- Holds two fibre feeds, two fibre aligners and two microscopes true to one arc. 20,000 a year; milling time is scarce.
- Datum: arc; x along the fibres, y rearward, z up. All but the first interface repeat after a half turn about z.
- Hangs from case bosses at (±51, ±17.5), z = −34, M3.
- Feed stage, 26 × 25 mm: seat centre (27, 0, −34).
- Focus stage, same footprint: x = 19.5, seat 8 mm under the line falling 45° rearward from the arc, centred 56 mm along it.
- Stages, from centre (focus: up its line, then x): M2 from below at (−5, −8), (5, 8); 2.5 mm pins at (5, −8), (−5, 8).
- Aligner foot, z = −34: M2 at (11.5; 18.5, −36.7), pins at (10.5; 19.5, −40.5).
- Pins true within 0.03 mm.
- Pressed nut, 5 mm, at (15, −19.5).
- Motor: 4 mm spigot at (36.7, −27.8), M2 9.5 mm either side in x.
- At (28, −19.5): M2 gear axle below; electrode block above, underside z = −14.5, M2.

Level seats and two at 45° must agree within hundredths, so they belong on one piece. Cut from solid it would be a 1.1 kg block turned mostly into chips. It is die-cast in A380, and only the faces that locate something are milled.

The body is a 3 mm plate. Two wings, 26 mm wide and also 3 mm thick, bend down from it at 45°, one to the rear and one to the front. The half-turn symmetry gives both sides the same seats.

Two pillars, 6.6 mm across at the root, rise 19.5 mm to carry the electrode block. They stand over the gear axles, so one spot takes a thread from above and one from below.

The casting leaves 0.4 mm of stock on seats and pillar tops. The twelve pin holes are reamed to 2.48 mm for a press fit. They and all six seats are cut in one clamping, on a mill that tilts the casting 45° either way about x, which is how 0.03 mm is held; clamping afresh for each wing would lose it between the seats. Screw holes are drilled in a jig.

CAD program (OpenSCAD, mm):

```openscad
// Main base.

$fn = 96;

EPS = 0.01;
SIDES = [-1, 1];
DRAFT = 1;
BASE_Z = -34;
BASE_T = 3;
BASE_SCREWS = [for (s = SIDES, t = SIDES) [s * 51, t * 17.5]];
STAGE_L = 26;
STAGE_W = 25;
STAGE_AXIS = 8;
STAGE_SCREWS = [[-5, -8], [5, 8]];
STAGE_DOWELS = [[5, -8], [-5, 8]];
DOWEL_D = 2.5;
MOTOR_EARS = 9.5;
FEED_X = 27;
FOCUS_X = 19.5;
FOCUS_REACH = 56;
PUSH = [15, -19.5];
FLEXURE_SCREWS = [for (s = SIDES) [PUSH.x + s * 3.5, -36.7]];
FLEXURE_DOWELS = [for (s = SIDES) [PUSH.x + s * 4.5, -40.5]];
MODULE = 0.5;
PINION = 15;
IDLER = 33;
WHEEL = 37;
AXLE = [PUSH.x + MODULE * (PINION + WHEEL) / 2, PUSH.y];
MOTOR_ANGLE = -4 * 360 / IDLER;
MOTOR_REACH = MODULE * (PINION + IDLER) / 2;
ALIGN_MOTOR = AXLE + MOTOR_REACH * [cos(MOTOR_ANGLE), sin(MOTOR_ANGLE)];
BLOCK_Z = [-14.5, -10.5];
BASE_EDGE = -BASE_Z - STAGE_AXIS * sqrt(2);  // where the wings leave the plate
WING_END = FOCUS_REACH + STAGE_L / 2;

function half_turn(points) = concat(points, [for (p = points) -p]);

module turned_over() {
    rotate([0, 0, 180]) children();
}

// A convex outline extruded upwards, narrowing by the draft.
module drafted(h) {
    hull() {
        linear_extrude(EPS) children();
        translate([0, 0, h - EPS])
            linear_extrude(EPS)
                offset(delta = -h * tan(DRAFT)) children();
    }
}

// Cutters for holes through the plate or a wing, from its top plane.
module pins(spots, d) {
    for (p = spots)
        translate(p) cylinder(d = d, h = 2 * (BASE_T + 1), center = true);
}

// Cutter for a blind tapped hole on the axle, going up (1) or down (-1) from z.
module tapped(z, way, depth, size = 2, pitch = 0.4) {
    r = (size - pitch) / 2;
    end = depth + 3 * pitch;
    points = [
        [0, -0.3], [size / 2, -0.3], [size / 2, depth],
        [r, depth], [r, end], [0, end + 0.6 * r]
    ];
    translate([AXLE.x, AXLE.y, z])
        rotate_extrude()
            polygon([for (p = points) [p.x, way * p.y]]);
}

// The [y, z] of a point along the line of sight, below the stage's seat.
function wing_line(reach, depth) =
    let (down = STAGE_AXIS + depth)
    [reach - down, -reach - down] / sqrt(2);

module wing() {
    under = BASE_Z - BASE_T;
    focus = wing_line(FOCUS_REACH, 0);
    difference() {
        intersection() {
            rotate([90, 0, 90])
                linear_extrude(40)
                    polygon([
                        [BASE_EDGE - 3, BASE_Z],
                        [BASE_EDGE, BASE_Z],
                        wing_line(WING_END, 0),
                        wing_line(WING_END, BASE_T),
                        [BASE_EDGE - BASE_T * tan(22.5), under],
                        [BASE_EDGE - 3, under]
                    ]);
            translate([FOCUS_X, 30, -60])
                drafted(BASE_Z + 60 + 1)
                    square([STAGE_W + 1, 60], center = true);
        }
        translate([FOCUS_X, focus[0], focus[1]])
            rotate([-45, 0, 0])
                rotate([0, 0, -90]) {
                    pins(STAGE_SCREWS, 2.2);
                    pins(STAGE_DOWELS, DOWEL_D - 0.02);
                }
    }
}

module side_outline() {
    // the slanted edge runs from (26, -44) to (55, -29.5), with 3 mm rounds at its ends
    slant = atan2(44 - 29.5, 55 - 26);
    start = 3 * tan(slant / 2);
    end = 3 * tan(45 - slant / 2);
    hull() {
        translate([9.5, -42]) circle(2);
        translate([26 - start, -41]) circle(3);
        translate([52, -29.5 + end]) circle(3);
        translate([52, BASE_EDGE - 3]) circle(3);
        translate([7.5, 0]) square([1, BASE_EDGE]);
    }
}

module plate() {
    translate([0, 0, BASE_Z - BASE_T]) {
        drafted(BASE_T) square([60, 2 * BASE_EDGE], center = true);
        drafted(BASE_T) side_outline();
        turned_over() drafted(BASE_T) side_outline();
    }
}

module pillars() {
    h = BLOCK_Z[0] - BASE_Z;
    for (p = half_turn([AXLE]))
        translate([p.x, p.y, BASE_Z - EPS])
            cylinder(r1 = 3.3, r2 = 3.3 - h * tan(DRAFT), h = h + EPS);
}

// The seats of stages and flexures, their dowel holes and the pillars' tops are milled:
// they put grooves and microscopes on the arc.
module main_base() {
    feed_screws = [for (p = STAGE_SCREWS) [FEED_X + p.x, p.y]];
    feed_dowels = [for (p = STAGE_DOWELS) [FEED_X + p.x, p.y]];
    motor_screws = [for (s = SIDES) [ALIGN_MOTOR.x + s * MOTOR_EARS, ALIGN_MOTOR.y]];

    difference() {
        union() {
            plate();
            wing();
            turned_over() wing();
            pillars();
        }

        translate([0, 0, BASE_Z]) {
            pins(BASE_SCREWS, 3.4);
            pins(half_turn(feed_screws), 2.2);
            pins(half_turn(concat(FLEXURE_SCREWS, motor_screws)), 2);
            pins(half_turn([PUSH]), 5);
            pins(half_turn([ALIGN_MOTOR]), 4);
            pins(half_turn(concat(feed_dowels, FLEXURE_DOWELS)), DOWEL_D - 0.02);
        }

        for (a = [0, 180])
            rotate([0, 0, a]) {
                tapped(BASE_Z - BASE_T, 1, 4.6);
                tapped(BLOCK_Z[0], -1, 6.2);
            }
    }
}

main_base();
```
